Lower half of a lit disc that marks the tail of a toy quadcopter. It must let light through. Heights are from the top of the stalk that it stands on.

- Stalk: 8.5 mm across, with a slit 1.7 mm wide at the front and a screw pilot in the centre.
- Lamp board: 18 mm round, underside at 2.6 mm, with 1.6 mm holes in the centre and 6.5 mm behind it. One 1.4 x 8 mm screw holds board and base to the stalk.
- Cap: 40 mm outside, edge at 3.7 mm, 19.3 mm inner radius. An inward bead, 0.45 mm high, has its upper edge at 4.7 mm. The cap must snap on, and come off again for repair.
- The board's plug, 4.3 x 3.2 mm, has to pass through beside the screw.
- Knocks when the craft lands upside down.
- 100,000 a year.

Clear polypropylene lets the light out and bends without cracking, which suits both the snaps and the knocks.

The base is a shallow dish with walls of about 0.7 mm. Below, a ring 1 mm deep fits round the stalk, with a key 1.2 mm wide in its slit. Inside, a 3.1 mm post holds the board at 2.6 mm and takes the screw. A stepped peg enters the board's second hole and stops it turning. A 3.6 x 4.8 mm window beside the post passes the plug.

Three tabs, 3.5 mm wide, catch above the cap's bead. They bend 0.35 mm over about 4.15 mm, a strain of 1.5 x 0.8 x 0.35 / 4.15² = 2.4%, easy for this plastic.

A notch in the rim in front of each tab lets the mould's steel form the barb without a slide. It also lets a fingernail press the tab in to free the cap.

CAD program (CadQuery, mm):

```python
"""Disc base. Three barbed tabs snap behind the bead in the cap. The top of the stalk lies at z = 88.6, its axis is z, and the front is toward -y."""

import math
import cadquery as cq

WALL, DRAFT, PLAY = 0.7, 0.6, 0.2
SHUT_OFF = 3  # the draft of windows in which steel shuts on steel
CLEAR = 1.6
BOSS = 2.9
STALK_D = 8.6
STALK_Z = (63.5, 88.6)
STALK_SLIT = 1.4
DISC_R = 20
DISC_EDGE = 2.8
DISC_WALL = WALL
DISC_SEAM = 92.3
DISC_BEAD, DISC_TAB, DISC_CATCH = 0.45, 3.5, DISC_SEAM + 1.2
DISC_TAB_R = DISC_R - DISC_WALL - DISC_BEAD - 0.1
BEACON_Z = 91.2
BEACON_PEG = 6.5
LAMP_T = 0.6
PLUG_WAY = ((1.9, 5.5), (-2.4, 2.4))  # x and y of the window beside the screw, which the lamp board's plug passes
DISC_TABS = (-30, 90, 210)


def rod(d, start, end):
    """A plain cylinder between two heights."""
    return cq.Workplane("XY", origin=(0, 0, start)).circle(d / 2).extrude(end - start)


def pin(d, start, end, draft=DRAFT):
    """A boss or a cored hole: d across at the height start, and wider by the draft toward the height end."""
    more = math.tan(math.radians(draft)) * (end - start)
    return cq.Workplane(obj=cq.Solid.makeCone(d / 2, d / 2 + more, end - start, cq.Vector(0, 0, start)))


def slab(x, y, z):
    """A plain block between pairs of coordinates."""
    return cq.Workplane("XY", origin=(x[0], y[0], z[0])).box(x[1] - x[0], y[1] - y[0], z[1] - z[0], centered=False)


def rib(x, y, start, end, draft=DRAFT):
    """A rib or a pocket: x by y at the height start, and wider by the draft toward the height end."""
    more = math.tan(math.radians(draft)) * abs(end - start)
    return (
        cq.Workplane("XY", origin=(sum(x) / 2, sum(y) / 2, start))
        .rect(x[1] - x[0], y[1] - y[0])
        .workplane(offset=end - start)
        .rect(x[1] - x[0] + 2 * more, y[1] - y[0] + 2 * more)
        .loft(ruled=True)
    )


def about(middle, size):
    return middle - size / 2, middle + size / 2


z, r = STALK_Z[1], DISC_TAB_R
root = r - math.tan(math.radians(SHUT_OFF)) * (DISC_CATCH - z - 0.9)

# In front of each tab: the steel under its barb comes up here, and a nail presses it in to free the cap.
notch = rib((DISC_TAB_R, DISC_R + 1), about(0, DISC_TAB + 1.6), DISC_CATCH, z - 1, draft=SHUT_OFF)

tab = (
    cq.Workplane("XZ")
    .polyline([
        (root - DISC_WALL - 0.1, z + 0.6),
        (root, z + 0.9),
        (r, DISC_CATCH),
        (r + DISC_BEAD, DISC_CATCH),
        (r + DISC_BEAD, DISC_CATCH + 0.3),
        (r - 0.1, DISC_CATCH + 1.2),
        (r - DISC_WALL, DISC_CATCH + 1.2),
    ])
    .close()
    .extrude(DISC_TAB / 2, both=True)
)

room = (
    pin(2 * (DISC_R - DISC_WALL) - 0.2, z + DISC_WALL + 0.05, DISC_SEAM)
    .edges("<Z")
    .fillet(DISC_EDGE - DISC_WALL + 0.2)
)
base = pin(2 * DISC_R - 0.1, z, DISC_SEAM).edges("<Z").fillet(DISC_EDGE).cut(room)

for angle in DISC_TABS:
    base = base.cut(notch.rotate((0, 0, 0), (0, 0, 1), angle))
for angle in DISC_TABS:
    base = base.union(tab.rotate((0, 0, 0), (0, 0, 1), angle))

# the socket for the stalk, with a key for its slit
socket = (
    rod(STALK_D + 2 * DISC_WALL + 0.2, z - 1, z)
    .cut(rod(STALK_D + 0.1, z - 1, z))
    .union(slab(about(0, STALK_SLIT - 0.2), (-STALK_D / 2 - 0.4, -STALK_D / 2 + 0.8), (z - 1, z)))
)

base = (
    base
    .union(rod(BOSS + 0.2, z, BEACON_Z))
    .union(rod(2.2, z, BEACON_Z).translate((0, BEACON_PEG, 0)))
    .union(rod(CLEAR - PLAY, z, BEACON_Z + LAMP_T + 0.4).translate((0, BEACON_PEG, 0)))
    .union(socket)
    .cut(rod(CLEAR, z, BEACON_Z))
    .cut(slab(*PLUG_WAY, (z - 1, BEACON_Z)))
)

result = base
```
